When a syringe pump fills its four syringes, their flanges, 1 to 3 mm thick and up to 30 mm wide, must be held against the front of the block in which the barrels lie, each against 40 N. With heights from the deck, the plungers leave on centres 24 and 62 mm either side of the middle, above 120° grooves whose roots are 26.5 mm up; two 8 mm rods at 63.5 mm either side and a 10 mm screw in the middle pass at 11.5 mm, and there is an M4 thread in the block's face at the middle, 27 mm up. The block is 162 mm wide, and each end has a groove 12.4 mm high and 1.65 mm deep, 20 mm up, with an M4 thumbscrew 15 mm behind the face; 400 a year, adjusted by hand and wiped with ethanol.

A flat plate in front of the flanges, with a tab folded back along each end of the block, does this in one piece. It is laser-cut and bent from 1.5 mm stainless 304, with reliefs beside the tabs.

The plate is 160 mm wide and 30 mm high. V-notches let the plungers through, and slots open at the bottom clear the rods and screw by 1.5 mm a side. The tabs are 12 mm high and slide in the block's grooves. Their 10 mm slots give 6 mm of movement round the thumbscrews, enough for any flange. The tab ends turn outward as finger grips. An M4 hand screw with a 14 mm head passes through a 4.5 mm hole into the block's middle thread and holds the plate against the inner flanges. It is left slack while the inner grooves are empty.

The weakest place is the 8 mm neck between an outer notch and the rod slot. With all four flanges pulling, each tab holds 43 N and the middle screw the other 74 N, and 43 × 18 − 20 × 15 = 474 N mm on 3 mm³ gives about 160 MPa. That is below yield, but not by much. Without the middle screw each tab would hold 80 N, and (80 × 18 − 20 × 15) / 3 = 380 MPa would bend the neck for good. The plate's middle would fare worse: 80 × 80 − 40 × 62 − 40 × 24 = 2960 N mm on the 11.5 mm left above and below the screw's hole, 4.3 mm³, gives about 690 MPa. Even one inner syringe alone would leave 14 N on the far tab and put 14 × 80 = 1120 N mm there, about 260 MPa, so the screw must be tightened before any inner syringe is filled.

CAD program (FreeCAD, mm):

```python
"""Barrel retainer."""

from math import radians, tan
import FreeCAD as App
import Part
from FreeCAD import Vector

SHEET = 1.5
BEND_R = 1.5
BLOCK_W, AXIS_Z = 162, 11.5
HOLDER_H = 35
ROD_D, ROD_Y = 8, 63.5
SCREW_D = 10
GROOVE_YS, GROOVE_ANGLE, GROOVE_Z = (-62, -24, 24, 62), 120, 26.5
RETAINER_W, RETAINER_Z, RETAINER_R = 160, 5, 5
FLANGE_GAP = 3
TAB_Z = 20
TAB_H = 12
TAB_L = 34
TAB_LIP = 7
TAB_LIP_R = 3
TAB_SLOT = 10
THUMB_X = 15
CENTRE_Z = 27
NOTCH_DROP = 0.5
CLEAR = {3: 3.4, 4: 4.5, 5: 5.5, 6: 6.6, 8: 9}
SIDES = (-1, 1)
X, Y, Z = Vector(1, 0, 0), Vector(0, 1, 0), Vector(0, 0, 1)


def slot(centre, along, across, spacing, width):
    """Face of a slot, with spacing between the centres of its round ends."""
    a, b = centre - along * (spacing / 2), centre + along * (spacing / 2)
    side, end = across * (width / 2), along * (width / 2)
    return Part.Face(Part.Wire([
        Part.LineSegment(a + side, b + side).toShape(),
        Part.Arc(b + side, b + end, b - side).toShape(),
        Part.LineSegment(b - side, a - side).toShape(),
        Part.Arc(a - side, a - end, a + side).toShape(),
    ]))


def vees(angle, z, depth=10):
    half = depth * tan(radians(angle / 2))
    notches = []
    for y in GROOVE_YS:
        points = [Vector(0, y, z), Vector(0, y + half, z + depth), Vector(0, y - half, z + depth)]
        notches.append(Part.Face(Part.makePolygon(points + points[:1])).extrude(X * SHEET))
    return notches


def retainer_outline(bottom, top, notches):
    outline = Part.makeBox(SHEET, RETAINER_W, top - bottom, Vector(0, -RETAINER_W / 2, bottom))
    for z, radius in ((bottom, RETAINER_R), (top, 1)):
        corners = [e for e in outline.Edges
                   if e.BoundBox.XLength > SHEET / 2 and abs(e.CenterOfMass.z - z) < 1e-3]
        outline = outline.makeFillet(radius, corners)
    outline = outline.cut(notches)
    for y, width in ((-ROD_Y, ROD_D + 3), (0, SCREW_D + 3), (ROD_Y, ROD_D + 3)):
        outline = outline.cut(slot(Vector(0, y, 0), Z, Y, 2 * (AXIS_Z + 1), width).extrude(X * SHEET))
    return outline


TAB_ROOT = RETAINER_W / 2 - 7
TAB_SLOT_X = THUMB_X + FLANGE_GAP + SHEET


def barrel_plate():
    plate = retainer_outline(RETAINER_Z, HOLDER_H, vees(GROOVE_ANGLE, GROOVE_Z - NOTCH_DROP))
    width, height = RETAINER_W - 2 * TAB_ROOT, TAB_H + 2 * SHEET
    for s in SIDES:  # reliefs beside the tabs
        corner = Vector(0, s * RETAINER_W / 2 - width / 2, TAB_Z - height / 2)
        plate = plate.cut(Part.makeBox(SHEET, width, height, corner))
    return plate.cut(Part.makeCylinder(CLEAR[4] / 2, SHEET, Vector(0, 0, CENTRE_Z), X))


def bend(shape, radius, corners):
    """Round the upright edges of the tab at the given (x, y) corners."""
    edges = [e for e in shape.Edges
             if any((e.CenterOfMass - Vector(x, y, TAB_Z)).Length < 1e-3 for x, y in corners)]
    return shape.makeFillet(radius, edges)


outer, inner = BLOCK_W / 2, BLOCK_W / 2 - SHEET
lip = inner + TAB_LIP
profile = [
    (0, TAB_ROOT), (0, outer), (TAB_L - SHEET, outer), (TAB_L - SHEET, lip),
    (TAB_L, lip), (TAB_L, inner), (SHEET, inner), (SHEET, TAB_ROOT), (0, TAB_ROOT),
]
tab = Part.Face(Part.makePolygon([Vector(x, y, TAB_Z - TAB_H / 2) for x, y in profile])).extrude(Z * TAB_H)
tab = bend(tab, BEND_R + SHEET, [(0, outer), (TAB_L, inner)])
tab = bend(tab, BEND_R, [(SHEET, inner), (TAB_L - SHEET, outer)])
tab = tab.makeFillet(TAB_LIP_R, [e for e in tab.Edges
                                 if e.BoundBox.XLength > SHEET / 2 and abs(e.CenterOfMass.y - lip) < 1e-3])
tab_slot = slot(Vector(TAB_SLOT_X, 0, TAB_Z), X, Z, TAB_SLOT - CLEAR[4], CLEAR[4])
tab = tab.cut(tab_slot.extrude(Y * BLOCK_W))

retainer = barrel_plate().multiFuse([tab, tab.mirror(Vector(0, 0, 0), Y)]).removeSplitter()

result = retainer
Part.show(result)
```
